Inside the gloved fingers of an electric hand, a metal lever ends in a thin tang. Something soft must fill the fingertip round it, so that a pinch feels firm and the metal does not cut the skin.
- Tang: 4 mm thick and 10.5 mm long, 3.7 mm wide at its root and 4.5 mm at its end.
- It slides into a silicone fingertip about 11 mm across inside, which rounds off toward its end.
- Load: 45 N across the tang in a rated pinch, up to 310 N if one finger alone makes the drive's clutch slip.
- It is pushed on by hand and must stay on when the skin is peeled off.
- 4,000 a year, two in each hand.

The tang widens toward its end, so an elastic cap can hold on it by shape alone. TPU stretches over it and stands up to the pinch. It is injection moulded over a core shaped like the tang, and pulls off that core as it would off the finger.

The pocket is 0.2 mm smaller than the tang each way: 3.8 mm thick, and 3.5 mm at the mouth widening to 4.3 mm. It grips all round and will not follow the skin off.

Outside, the pad is a round of 10 mm, tapering by 1.5 degrees, which fills the fingertip but still slides in. That leaves about 3 mm of soft material on the tang's faces. It is 14 mm long, with 3.5 mm over the tang's end, and its nose is rounded by 4.4 mm to follow the skin.

The part in build123d (millimetres):

```python
"""Tip pad."""

from build123d import *

FINGER_THICK = 4
TANG_NECK, TANG_WIDTH, TANG_LENGTH, PAD_NOSE, PAD_STRETCH = 3.7, 4.5, 10.5, 0.44, 0.2  # the nose's radius is that share of the thickness
TIP_PAD = (10, 10, 14)


def pad_outside(width, thick, length):
    with BuildPart() as pad:
        with BuildSketch():
            SlotOverall(width, thick, rotation=90) if width > thick else Circle(thick / 2)
        extrude(amount=length, taper=1.5)
        fillet(pad.edges().group_by(Axis.Z)[-1], PAD_NOSE * thick)
    return pad.part


sizes = TIP_PAD

outside = pad_outside(*sizes)
with BuildPart() as pad:
    add(outside)
    with BuildSketch(Plane.XZ):
        neck, end = (TANG_NECK - PAD_STRETCH) / 2, (TANG_WIDTH - PAD_STRETCH) / 2
        Polygon((-neck, 0), (neck, 0), (end, TANG_LENGTH), (-end, TANG_LENGTH), align=None)
    extrude(amount=(FINGER_THICK - PAD_STRETCH) / 2, both=True, mode=Mode.SUBTRACT)

result = pad.part
```
